We need 150 lids a year for the control cabinet of a generator set, which stands inside a ventilated outdoor canopy and holds live parts at 230 and 400 V. The cabinet's shell is folded sheet steel, 555 mm wide and 250 mm deep outside, open at the top, and at the front open between two stiles 26 mm wide; measured from its top rim, pilot holes for 4.8 mm tapping screws lie 11 mm down and 14 mm in from each side, in front and back, and the door's upper edge lies 32 mm down. The lid has to keep out fingers and drips, also above the door, and must be earthed to the shell.

Drips and the gap above the door both ask for a lid that reaches down over the shell. So it is a shallow pan with four flanges, 32 mm deep outside. The front flange closes the opening between the stiles and ends 3 mm above the door.

Outside it measures 559 × 254 mm. That leaves 0.5 mm at each side, and as much at front and back. Without that play, about 0.07 mm of powder on each of the four faces that meet from front to back would make the lid some 0.3 mm too small for the shell, before any folding error. The four screws pull the front and back flanges against the shell. The underside stays 1.5 mm above the rim, because the inside bend radius is 1.5 mm and the shell's edge would otherwise ride on it. The holes are 5.5 mm for 4.8 mm screws, which takes up folding errors.

I make it from 1.5 mm DC01, laser-cut and folded, with no welding at the corners. It is powder coated except for bare lands round the screws, through which the lid is earthed.

CAD program (CadQuery, mm):

```python
"""Cabinet top. Built on its outer face, about its middle."""

import cadquery as cq

SHEET = 1.5
CABINET_W = 555
CABINET_D = 250
CAP_H = 32
CAP_SCREW = 14
BEND = 2 * SHEET  # outer radius of the bends


def channel(plane, half, reach):
    """A sheet folded up at both sides, half wide and reach long each way from the middle."""
    return (
        cq.Workplane(plane)
        .moveTo(-half, CAP_H)
        .lineTo(-half, BEND)
        .tangentArcPoint((BEND - half, 0), relative=False)
        .lineTo(half - BEND, 0)
        .tangentArcPoint((half, BEND), relative=False)
        .lineTo(half, CAP_H)
        .lineTo(half - SHEET, CAP_H)
        .lineTo(half - SHEET, BEND)
        .tangentArcPoint((half - BEND, SHEET), relative=False)
        .lineTo(BEND - half, SHEET)
        .tangentArcPoint((SHEET - half, BEND), relative=False)
        .lineTo(SHEET - half, CAP_H)
        .close()
        .extrude(reach, both=True)
    )


CAP_SCREWS_X = (CAP_SCREW, CABINET_W - CAP_SCREW)

# 0.5 of play on every side leaves room for the powder and for folding errors
x, y = CABINET_W / 2 + SHEET + 0.5, CABINET_D / 2 + SHEET + 0.5

# The flanges stop at the bends, which leaves the corners open
part = channel("XZ", x, y - BEND).union(channel("YZ", y, x - BEND))

screws = (
    cq.Workplane("XZ")
    .pushPoints([(u - CABINET_W / 2, CAP_SCREW) for u in CAP_SCREWS_X])
    .circle(5.5 / 2)
    .extrude(y + 7, both=True)
)

result = part.cut(screws)
```
